Coolant that drips off a lathe's door collects in the sill below it and has to return to the chip tray inside the machine. At two places it must cross from the sill's rear wall, 2 mm thick with a 20 mm hole, through a 2 mm gap and then the tray's 2 mm upright wall, which has a 21 mm hole on the same axis. Counting from the sill wall's outer face, the tray's wall lies from 2 to 4 mm, and the coolant must fall free of that wall and not creep back into the gap. The flow is a trickle without pressure, carrying fine chips; 2,400 are needed a year.

A short piece of tube is enough: it bridges the gap and needs only sawing to length. Mild steel welds to the sill and is painted with it.

The outside diameter is 20 mm, to fill the sill's hole, and leaves 0.5 mm all round in the tray's hole for misalignment. A 1.5 mm wall gives a 17 mm bore, wide enough for fine chips to wash through.

The tube is 20 mm long. It starts flush with the sill wall's inner face, so no rim stands out into the sill, and ends 14 mm past the tray's wall. Drips therefore leave its end clear of that wall.

The model, in FreeCAD:

```python
"""Sill spout. Leads what drips off the door back onto the chip apron."""

import FreeCAD as App
import Part
from FreeCAD import Vector

SHEET = 2
SPOUT = (20, 1.5)
Y = Vector(0, 1, 0)

d, wall = SPOUT
start = Vector(0, -SHEET, 0)
length = 18 + SHEET

outside = Part.makeCylinder(d / 2, length, start, Y)
inside = Part.makeCylinder(d / 2 - wall, length, start, Y)

result = outside.cut(inside)
Part.show(result)
```
